The computer and the two main circuit boards of a serving robot should be wired on the bench and slid into the chassis from the rear as one unit. Design what carries them.

Datum: floor midway between the drive wheels, x forward, y left.

- Rails: tops at z 236, from y ±80 to ±102, x -192 to 18; M4 threads at x -183, y ±93. Slots 2.3 mm high, open to the rear, end at x 33.
- Posts stand on both sides, inner faces at y ±145. A plate lies above at z 322.
- To carry: a computer, 110 × 132 mm, 57 mm high with its fan, four M4 fixings 90 × 122 apart; boards of 100 × 140 and 70 × 86 mm, M3 fixings 4.5 mm from their edges.
- Behind a door, its inner face at x -242 at mid-height, open from y -40 to 40 and z 244 to 280, must sit a charge socket (17 mm body, 10 mm proud of its panel, four M3 on 20 × 20) and a slide switch (two M3, 26 apart). Nobody may reach the electronics through it.
- 1,000 a year.

Computer and large board side by side need 275 mm, and the posts leave 290. So the plate is 280 mm wide, 5 mm clear of each post. It is 2 mm DC01, laser-cut, and thin enough to enter the 2.3 mm slots. These hold its front edge down at x 32, so two M4 screws at the rear are enough, both within reach of the fitter.

The large board lies front right, the small one behind it, and the computer on the left. Their fixings are clinched into the plate: M3 standoffs for the boards, M4 nuts for the computer. The bench worker then needs no tool underneath.

For the charge socket I let a 90 mm wide tongue run out at the rear and bend it up at x -228, 52 mm high. It carries socket and switch, and covers the door's opening, so a hand or a wet plug meets a steel panel and not the boards. As panel and plate are one piece, the charge wiring is finished on the bench too.

The model, in CadQuery:

```python
"""Rack. The electronics' tray; a tongue at its rear is bent up as the service panel, which shuts off the bay behind the charge door."""

import cadquery as cq

SIDES = (1, -1)
CORNERS = ((1, 1), (1, -1), (-1, 1), (-1, -1))
CLEAR = {3: 3.4, 4: 4.5, 5: 5.5, 6: 6.6, 8: 9}  # ISO 273 clearance holes
CLINCH = {3: 4.2, 4: 5.4, 5: 6.4}  # holes for self-clinching nuts and standoffs
RAIL_Z = 236
FLANGE_Y = 93
RACK_REAR = -189
RACK_SCREW_X = -183
PANEL_X = -228
SOCKET_AT = (PANEL_X, 20, 262)  # its mouth lies just under the charge door, so a plug's grip stays outside
RELEASE_AT, RELEASE_PITCH = (PANEL_X + 2, -28, SOCKET_AT[2]), 26  # the brake release, beside the socket and under the same door
COMPUTER_AT = (-92, 72)
COMPUTER_PITCH = (90, 122)
BOARD_INSET = 4.5
POWER_BOARD = (100, 140)
CONTROL_BOARD = (70, 86)
POWER_AT = (-35, -67)
CONTROL_AT = (-135, -92)


def grid(length, width, x=0, y=0):
    return [(x + a * length / 2, y + b * width / 2) for a, b in CORNERS]


def board_holes(size, x=0, y=0):
    return grid(size[0] - 2 * BOARD_INSET, size[1] - 2 * BOARD_INSET, x, y)


RACK_STANDOFFS = board_holes(POWER_BOARD, *POWER_AT) + board_holes(CONTROL_BOARD, *CONTROL_AT)
SOCKET_HOLES = grid(20, 20, *SOCKET_AT[1:])
RELEASE_HOLES = [(RELEASE_AT[1], RELEASE_AT[2] + s * RELEASE_PITCH / 2) for s in SIDES]

t = 2

# the service panel, bent with an inner radius of one thickness
panel = (
    cq.Workplane("XZ", origin=(0, 45, 0))
    .moveTo(RACK_REAR + 6, RAIL_Z)
    .lineTo(PANEL_X + 2 * t, RAIL_Z)
    .tangentArcPoint((-2 * t, 2 * t))
    .lineTo(PANEL_X, RAIL_Z + 52)
    .lineTo(PANEL_X + t, RAIL_Z + 52)
    .lineTo(PANEL_X + t, RAIL_Z + 2 * t)
    .tangentArcPoint((t, -t))
    .lineTo(RACK_REAR + 6, RAIL_Z + t)
    .close()
    .extrude(90)
)

# for the brake release's slider
slider_slot = cq.Workplane("XY", origin=RELEASE_AT).box(4 * t, 6.4, 12).edges("|X").fillet(1)

rack = (
    cq.Workplane("XY", origin=(0, 0, RAIL_Z))
    .moveTo((RACK_REAR + 32) / 2, 0)
    .rect(32 - RACK_REAR, 280)
    .extrude(t)
    .edges("|Z")
    .fillet(6)
    .union(panel)
)

rack = (
    rack.copyWorkplane(cq.Workplane("XY", origin=(0, 0, RAIL_Z)))
    .pushPoints([(RACK_SCREW_X, s * FLANGE_Y) for s in SIDES])
    .circle(CLEAR[4] / 2)
    .cutThruAll()
    .pushPoints(RACK_STANDOFFS)
    .circle(CLINCH[3] / 2)
    .cutThruAll()
    .pushPoints(grid(*COMPUTER_PITCH, *COMPUTER_AT))
    .circle(CLINCH[4] / 2)
    .cutThruAll()
)

rack = (
    rack.copyWorkplane(cq.Workplane("YZ", origin=(PANEL_X, 0, 0)))
    .pushPoints([SOCKET_AT[1:]])
    .circle(17.5 / 2)
    .cutThruAll()
    .pushPoints(SOCKET_HOLES)
    .circle(CLINCH[3] / 2)
    .cutThruAll()
    .pushPoints(RELEASE_HOLES)
    .circle(CLEAR[3] / 2)
    .cutThruAll()
    .cut(slider_slot)
)

result = rack
```
